- Holds a regulator's plastic seat ring down, leads gas from it to the outlet, and stops the diaphragm at full opening.
- Datum: the floor of the body's round room, 52 mm across.
- Seat: in a 17 mm pocket; its top must be held 2 mm below the datum.
- Diaphragm: its rim's underside lies 9.5 mm above the datum, on a body land that starts at 52 mm diameter. A ring presses the foil from 47 mm outward with 24 kN, which is meant for that land. Inside 47 mm the foil moves 0.4 mm down and must stop there, under 0.7 kN from a plate 23.8 mm across.
- Poppet: 4 mm neck, widening from 4.5 mm above the datum to a 5.8 mm collar.
- Outlet: a 10.2 mm hole in the floor, 19.5 mm off the axis. Outlet pressure must reach the diaphragm.
- Flow: 700 standard l/min through a 6.7 mm² seat opening.
- High purity gas, evacuated between fills; 1,200 a year.

One piece does three jobs in the gas, so it has no thread and only straight drillings that electropolishing can reach. It is turned from 316L bar.

A 24 mm hub stands on the floor, metal to metal, and a 16.9 mm spigot reaches 2 mm down to the seat. The floor, not the clamp, therefore sets how far the seat is squeezed.

The rim stands 0.04 mm proud of the body's land. Were it only level, the ring would not press the hub down, and the squeezed seat could lift it off the floor. The ring bends the 3 mm web between hub and rim until the rim is level, and the rest of the clamp's force goes to the seal. A solid disc would hold the foil off the land. The body's height from floor to land and this piece's from hub to rim are both measured after electropolishing, and the two are paired so that the rim stands 0.03 to 0.05 mm proud. The web gives about 0.01 mm per kN, which would make 3 to 5 kN. But annealed 316L yields where the web meets the hub from about 2 kN, so the web takes a small set, and some 2 to 4 kN then hold the hub down; at least 20 kN are left for the seal. Check on the first pieces, with the ring clamped, that the squeezed seat does not lift the hub.

The top is dished 47 mm across, to 0.4 mm below the land, which stops the diaphragm at full lift. The plate's push then lands over the hub rather than the web.

Four 3 mm side ports give 28 mm², four times the seat opening. Four more 3 mm holes, on a 40 mm circle through the web, bring outlet pressure to the diaphragm.

The model, in CadQuery:

```python
"""Compression member. The seat's top lies on z = 0. Its rim stands proud of the body's land, so the clamp holds its hub down on the body's floor, metal to metal;
its web gives, and leaves the clamp's force to the rim seal; its dished top catches the diaphragm at full lift."""

import cadquery as cq

LAND_Z = 43.5
ROOM_D = 52
FLOOR_Z = 34
SEAT_Z = 29
SEAT_D = 17
SEAT_H = 3
LIFT = 0.4
MEMBER_HUB, MEMBER_WEB, MEMBER_BORE, MEMBER_PORT, MEMBER_PORT_Z = 24, 3, 6.5, 3, 4.3
SENSE_D, SENSE_CIRCLE = 3, 40
FREE_D = 47
RIM_PROUD = 0.04  # above the body's land, until the clamp bends the web
MEMBER_H = LAND_Z - SEAT_Z - SEAT_H


def disc(d, z0, z1):
    return cq.Workplane("XY", origin=(0, 0, z0)).circle(d / 2).extrude(z1 - z0)


floor = MEMBER_H - LIFT
member = (
    disc(SEAT_D - 0.1, 0, floor)
    .union(disc(MEMBER_HUB, FLOOR_Z - SEAT_Z - SEAT_H, floor))
    .union(disc(ROOM_D - 0.2, floor - MEMBER_WEB, MEMBER_H + RIM_PROUD))
    .cut(disc(FREE_D, floor, MEMBER_H + RIM_PROUD))
    .cut(disc(MEMBER_BORE, 0, floor))
)
for plane in ("XZ", "YZ"):
    port = (
        cq.Workplane(plane, origin=(0, 0, MEMBER_PORT_Z))
        .circle(MEMBER_PORT / 2)
        .extrude(ROOM_D / 2, both=True)
    )
    member = member.cut(port)

# these bring the outlet pressure to the diaphragm
sense_holes = (
    cq.Workplane("XY")
    .polarArray(SENSE_CIRCLE / 2, 45, 360, 4)
    .circle(SENSE_D / 2)
    .extrude(floor)
)
member = member.cut(sense_holes)

result = member
```
